A resolver's stator has to be turned a few degrees when the motor is set up, and then never move again. Three identical pieces, each under one M3 cap screw, must hold it.

The stator has a rim 41 mm across and 2 mm thick, which lies on a flat aluminium face. Behind the rim its body is 36.8 mm across. The screws' threads are in that same face, 24.5 mm from the axis. With the screws slack the stator must turn freely; tightened to 0.6 N m, the three together should resist at least 1 N m. It gets to about 120 °C and is shaken in transport. Fitting must not depend on which way round a clamp is put. With 1,200 motors a year we need 3,600.

A round clamp has no wrong way round, and it can be turned, drilled and parted from bar in one go. I use 303 stainless, which needs no plating.

It is a small mushroom. The head is 12 mm across and 2 mm thick. From its screw it reaches in to radius 18.5 mm, which covers 2 mm of the rim and ends 0.1 mm short of the body. The foot is 7 mm across and stays 0.5 mm clear of the rim, so the stator can turn.

The foot is 1.8 mm high beside a 2 mm rim. That 0.2 mm matters: with a taller foot the screw would clamp the foot and leave the rim loose. Here the head lands first, and the screw tips the clamp onto its outer heel. At 0.6 N m a screw pulls about 1 kN, of which roughly 0.44 kN reaches the rim. Three clamps then resist 3 × 440 × 0.15 × 0.0195 = 3.9 N m at the seat alone.

CAD program (CadQuery, mm):

```python
"""Resolver clamp."""

import cadquery as cq

NIP = 0.2  # by which the resolver's rim is thicker than the foot is high, so that the screw clamps the rim
M3_CLEAR = 3.4
RIM_T = 2
CLAMP_D = 12
CLAMP_FOOT = 7
CLAMP_T = 2
FOOT_H = RIM_T - NIP

top = FOOT_H + CLAMP_T
clamp = (
    cq.Workplane("XY")
    .circle(CLAMP_FOOT / 2)
    .extrude(FOOT_H)
    .faces("<Z")
    .chamfer(0.3)
    .union(cq.Workplane("XY", origin=(0, 0, FOOT_H)).circle(CLAMP_D / 2).extrude(CLAMP_T))
    .cut(cq.Workplane("XY").circle(M3_CLEAR / 2).extrude(top))
)

result = clamp
```
